Air passes through slots in a disc printer's rear panel, driven by two fans elsewhere. Design the cover that holds a dust filter over these slots. Datum: the middle of the cover's place on the panel, y up.

- The slots fill a field from x -55.8 to 55.8 and y -36.8 to 32.8, with 5,300 mm² open. The cover must not choke them.
- The filter is a foam mat 6 mm thick, x ±59.5, y -40.5 to 36.5, its upper corners cut to suit.
- The 1 mm panel has a 3.2 mm hole at (-60, -46), a slot 4.2 x 3.2 at (60, -46), and M3 threads at (±65, 42) for thumb screws with 9 mm heads.
- Neighbouring covers begin 51.3 mm below the datum, 60 above and 79 to one side.
- Hirers clean the filter without tools. The case must resist flame. 3,000 a year.

The mat needs a shallow box and the screws a flat rim, and moulding gives both in one piece. ABS V0 meets the flame demand.

A 2 mm plate, 144 x 102 mm, lies on the panel. From it rises a bay 8 mm high with 2 mm walls, which leaves 6 mm inside for the foam. Walls have 2° of draft, so the mould simply opens along the cover's depth.

Six windows of 35 x 32 mm give 6,700 mm², more than the slots' 5,300, so the panel still sets the flow. The 3 mm bars between them keep the mat in.

Two 3 mm pegs drop into the hole and the slot and carry the cover while the hirer starts the screws. The slot takes up differences in length between plastic and steel. The bay's upper corners are cut off by 9 mm, which leaves about 6 mm round the screw heads for fingers.

CAD program (CadQuery, mm):

```python
"""Wide vent."""

import math
import cadquery as cq

WIDE_VENT = (-86, 58, 82, 184)
CLEARANCE = {2.2: 2.6, 2.5: 2.9, 2.9: 3.4, 3: 3.4, 4.8: 5.3}
VENT_H = 8
WALL = 2
DRAFT = 2

WIDE_W, WIDE_H = WIDE_VENT[1] - WIDE_VENT[0], WIDE_VENT[3] - WIDE_VENT[2]


def bay(by):
    """The outline of the bay with every edge moved inward."""
    slant = by * math.tan(math.radians(22.5))
    x, y = 62 - by, 39 - by
    corners = [
        (-x, -43 + by),
        (x, -43 + by),
        (x, 30 - slant),
        (53 - slant, y),
        (-53 + slant, y),
        (-x, 30 - slant),
    ]
    return (
        cq.Sketch()
        .polygon([*corners, corners[0]])
        .vertices("not <Y")
        .fillet(max(2 - by, 0.2))
        .reset()
        .vertices("<Y")
        .fillet(max(3 - by, 0.2))
        .reset()
    )


def drafted(by, height):
    """The bay from z = 0 up, which narrows toward its end by the draft."""
    end = bay(by + height * math.tan(math.radians(DRAFT)))
    return (
        cq.Workplane("XY")
        .placeSketch(bay(by), end.moved(cq.Location(cq.Vector(0, 0, height))))
        .loft(ruled=True)
    )


panes = (
    cq.Workplane("XY", origin=(0, -2.5, VENT_H - WALL))
    .rarray(38, 35, 3, 2)
    .rect(35, 32)
    .extrude(WALL)
    .edges("|Z")
    .fillet(3)
)
pegs = (
    cq.Workplane("XY")
    .pushPoints([(s * (WIDE_W / 2 - 12), 5 - WIDE_H / 2) for s in (1, -1)])
    .circle(3 / 2)
    .extrude(-2.5)
)
holes = (
    cq.Workplane("XY")
    .pushPoints([(s * (WIDE_W / 2 - 7), WIDE_H / 2 - 9) for s in (1, -1)])
    .circle(CLEARANCE[3] / 2)
    .extrude(2)
)

# A grille that holds its filter against the rear panel, about its middle; z = 0 is the panel.
result = (
    cq.Workplane("XY")
    .rect(WIDE_W, WIDE_H)
    .extrude(2)
    .edges("|Z")
    .fillet(4)
    .union(drafted(0, VENT_H))
    .cut(drafted(WALL, VENT_H - WALL))
    .cut(panes)
    .union(pegs)
    .cut(holes)
)
```
